A small reinforcement for the after lower corner of a model yacht's jib, one on each face, so 80 a year for 40 boats.

Take x aft from the sail's front edge and z up it. The corner is at (301, 192). From there the after edge runs up toward (210, 427). The foot runs to (0, 0), bowed outward by 12 at its middle. A 0.8 mm cord loop and a 0.6 mm line both pass through one hole at (292, 193), and together pull about 10 N. The sail itself is a single layer of 0.2 mm cloth. It is used wet and rolled up for storage.

A 3 mm hole passes both cords. They bear on 1.4 mm of its edge together, so in the sail's single layer 10 N would press 10 / (1.4 x 0.2) = 36 MPa onto the cloth. A 0.2 mm patch on each face makes three layers and brings that to 12 MPa.

The pull fans out from the hole into the two free edges, so the patch is a triangle with one side along each: 42 up the after edge and 52 along the foot. Its third point lies about 1 mm inside the foot's bow, so that the patch follows the edge closely and doesn't hang over it.

It is laser-cut from self-adhesive cloth with the hole already in it, which also serves to line it up on the sail. The cloth sticks on one side only and the triangle is lopsided: a port patch turned over for the starboard face, corner on corner, would have its long side up the after edge and its hole nearly 3 mm away from the sail's. So the laser cuts two outlines, 40 patches a year for the port face and 40 mirrored for the starboard face. The model shows the port one. Being thin and soft, it rolls up with the rest.

The model, in build123d:

```python
"""Jib clew patch."""

import math
from build123d import *

CLOTH = 0.2
LACE_HOLE = 3
JIB_DEPTH = 20
JIB_LEECH = ((301, 192), (210, 427), (91, 698), (28, 785))
JIB_HOLES = {"tack": (6, 11), "clew": (292, 193), "head": (12, 766)}
JIB_PATCHES = {
    "tack": ((0, 0), (48, 24), (0, 32)),
    "clew": ((301, 192), (286, 231), (260, 160)),
    "head": ((0, 768), (0, 738), (47, 759), (28, 785)),
}


def camber(chord, depth):
    """Half chord and radius of the arc that a sail flies in, from its luff to its clew; it bellies toward +y."""
    return chord / 2, (chord**2 / 4 + depth**2) / (2 * depth)


JIB = camber(JIB_LEECH[0][0], JIB_DEPTH)


def on_sail(sail, x, z, lift=0.0):
    """The plane that touches the sail at x, z, lifted to leeward."""
    half, radius = sail
    normal = Vector(x - half, math.sqrt(radius**2 - (x - half) ** 2), 0) / radius
    return Plane(Vector(half, -math.sqrt(radius**2 - half**2), z) + normal * (radius + lift), x_dir=(0, 0, 1), z_dir=normal)


sail = JIB
outline = JIB_PATCHES["clew"]  # for the port face; the starboard face's patch is cut to its mirror image
holes = JIB_HOLES.values()
lift = -CLOTH
thick = CLOTH
foot = 0.0
head = 0.0

half, radius = sail
low, high = min(z for _, z in outline) - foot, max(z for _, z in outline) + head
with BuildPart() as sheet:
    with BuildSketch(Plane.XY.offset(low - 1)):
        with BuildLine():
            arcs = [ThreePointArc(*[on_sail(sail, x, 0, t).origin for x in (-2, half, 2 * half + 2)]) for t in (lift, lift + thick)]
            for end in (0, 1):
                Line(arcs[0] @ end, arcs[1] @ end)
        make_face()
    extrude(amount=high - low + 2)
    with BuildSketch(Plane.XZ):
        with BuildLine():
            rounds = [foot, *[0] * (len(outline) - 3), head, 0]
            for start, end, bulge in zip(outline, [*outline[1:], outline[0]], rounds):
                if bulge:
                    SagittaArc(start, end, -bulge)
                else:
                    Line(start, end)
        make_face()
        for hole in holes:
            with Locations(hole):
                Circle(LACE_HOLE / 2, mode=Mode.SUBTRACT)
    extrude(amount=half, both=True, mode=Mode.INTERSECT)

result = sheet.part
```
